- The shoulder on which a lantern's candle stands, and the lowest ornament of the candle.
- It goes on an upright steel pipe, 10.2 mm outside. From the datum, where its thread begins, the pipe is threaded 1/8 IPS upwards (10.08 mm over the thread, 0.941 mm pitch). The first turns, up to 3 mm, aren't fully cut and shouldn't show.
- Above it lies a loose ornamental ring with a flat underside 27.5 mm across. The lamp holder is screwed down from above and clamps everything against this shoulder.
- Load: 20 N sideways, 93 mm above the datum.
- Room: 15 mm high, 30 mm across.
- Black; damp air; 600 a year.

This is a nut that has to look like a turning. I make it from free-cutting steel bar on the lathe, since nothing is welded to it.

It is 12 mm high. The lowest 3 mm are bored out to 10.4 mm, so they slip over the half-cut turns and hide them. The other 9 mm are tapped 1/8 IPS, which gives over nine turns to resist the 1.9 N m that the sideways push puts on the joint.

Outside are two round beads, 20 mm across below and 18.5 mm above, on a 15.5 mm core. The crease between them has a 0.5 mm radius that a round-nosed tool can cut. At the top the core leaves a flat ring 2.7 mm wide round the thread, on which the ornamental ring is clamped.

The thread is masked when the collar is powder coated, or it wouldn't go on the pipe.

CAD program (CadQuery, mm):

```python
"""Collar."""

import cadquery as cq

COVE_R = 0.5
IPS_D = 10.08
IPS_CLEAR = 10.4
RUN_OUT = 3  # of the pipe's thread, in the collar's counterbore
COLLAR_CORE_D, COLLAR_BEADS = 15.5, ((20, 6.5), (18.5, 5.5))  # diameter and height of each bead
COLLAR_H = sum(h for _, h in COLLAR_BEADS)

core = COLLAR_CORE_D / 2
half = cq.Sketch()
z = 0
for d, h in COLLAR_BEADS:
    half.arc((core, z), (d / 2, z + h / 2), (core, z + h))
    z += h
half = (
    half.segment((core, COLLAR_H), (0, COLLAR_H))
    .segment((0, COLLAR_H), (0, 0))
    .segment((0, 0), (core, 0))
    .assemble()
    .reset()
    .vertices(cq.selectors.NearestToPointSelector((core, COLLAR_BEADS[0][1], 0)))
    .fillet(COVE_R)
    .reset()
)

collar = (
    cq.Workplane("XZ")
    .placeSketch(half)
    .revolve(360, (0, 0, 0), (0, 1, 0))
    .faces("<Z")
    .workplane(origin=(0, 0, 0))
    .cboreHole(IPS_D, IPS_CLEAR, RUN_OUT)  # 1/8 IPS
)

result = collar
```
